Users note where on a slide they found something, so the fore-and-aft position of a microscope's stage must be readable to 0.1 mm. This part stands still while the stage plate moves past it. Heights count from the top of the fixed bar that it stands on.

- Bar: 3 mm thick, with a 2.7 mm hole under the part's centre.
- The part comes up through a slot in the moving plate, 6.6 mm wide at its narrowest and 65.6 mm long. The plate's top is at 19 mm.
- The plate moves 50 mm, and the part's centre runs 25 mm either side of the slot's middle.
- Scale: 1 mm lines on the plate, along the slot's left edge.
- A slide holder sweeps over the slot with its underside at 19.2 mm. It travels 80 mm sideways, and its arm there is opaque and 10 mm wide.
- The slide lies on the plate and sweeps over the slot too, with its underside at 19 mm.
- Immersion oil and 70% ethanol reach it. It carries no load.
- 3,000 a year.

To read tenths against a 1 mm scale, the top carries 11 lines 0.9 mm apart: ten divisions cover 9 mm, so each step of 0.1 mm brings the next pair into line. The lines start near the left edge, beside the plate's scale, and every fifth is longer.

Those 9 mm fit on a top 12 mm long. At the ends of travel the post then reaches 25 + 6 = 31 mm from the slot's middle, and the slot ends at 32.8 mm. A width of 5 mm leaves 0.8 mm on each side.

The post is 18.8 mm high. Its lines lie 0.2 mm below the plate's top, so the slide passes 0.2 mm above them and the slide holder 0.4 mm.

That step of 0.2 mm shifts the reading if the eye is too far forward: from the front at 45 degrees it is 0.2 mm out, two steps of the vernier. Tenths must be read from above, within 14 degrees of upright fore and aft, which keeps the error to 0.05 mm. A lean to the side does no harm.

The holder's arm hides the scale or the post's lines for about 12 mm of its 80 mm sideways travel, and there the position can't be read. The user must then note the sideways position and run the holder aside, which leaves the fore-and-aft position as it is. The instructions for use must say both.

No shape of this post cures that: its top must stay under the slide at 19 mm, and the arm passes over it at 19.2 mm. An arm half as wide, 5 mm, would still hide the reading for about 7 mm. A wider plate, with the scale and the post outside the holder's sweep, would keep it in sight, but changes the plate and the bar too. The lead engineer must choose between that and running the holder aside.

Since nothing loads it, a plain block is enough: 6063-T6 bar, sawn, finished on the faces and anodised black. The lines are engraved after anodising, so that they show bright on black. One M2.5 thread in the foot, 6 mm long, takes a screw from below through the bar.

The part in FreeCAD (millimetres):

```python
"""Vernier."""

import FreeCAD as App
import Part
from FreeCAD import Vector

PITCH = {2: 0.4, 2.5: 0.45, 3: 0.5, 4: 0.7, 5: 0.8}
LOWER_Z = -19
TICK_W, TICK_DEEP = 0.24, 0.12


def tapped(at, size, length):
    pitch = PITCH[size]
    d = round(size - pitch, 1)
    thread = Part.makeCylinder(size / 2, length + 1, at - Vector(0, 0, 1))
    core = Part.makeCylinder(d / 2, length + 2 * pitch, at)
    return thread.fuse(core)


def block(x, y, z):
    return Part.makeBox(x[1] - x[0], y[1] - y[0], z[1] - z[0], Vector(x[0], y[0], z[0]))


def rule(start, step, count, stroke):
    """The ticks of a straight scale; every fifth is half as long again."""
    return [(start + step * k, start + step * k + stroke * (1 if k % 5 else 1.5)) for k in range(count)]


def engrave(shape, ticks, width=TICK_W, depth=TICK_DEEP):
    cuts = [Part.makeBox((b - a).Length, width, 2 * depth, a - Vector(0, width / 2, depth)) for a, b in ticks]
    return shape.cut(cuts)


Y_VERNIER = rule(Vector(-2.3, -4.5, -LOWER_Z - 0.2), Vector(0, 0.9, 0), 11, Vector(2, 0, 0))
VERNIER_SIZE = ((-2.5, 2.5), (-6, 6), (0, -LOWER_Z - 0.2))

post = block(*VERNIER_SIZE)
post = post.cut(tapped(Vector(0, 0, 0), 2.5, 6))
post = engrave(post, Y_VERNIER)

result = post
Part.show(result)
```
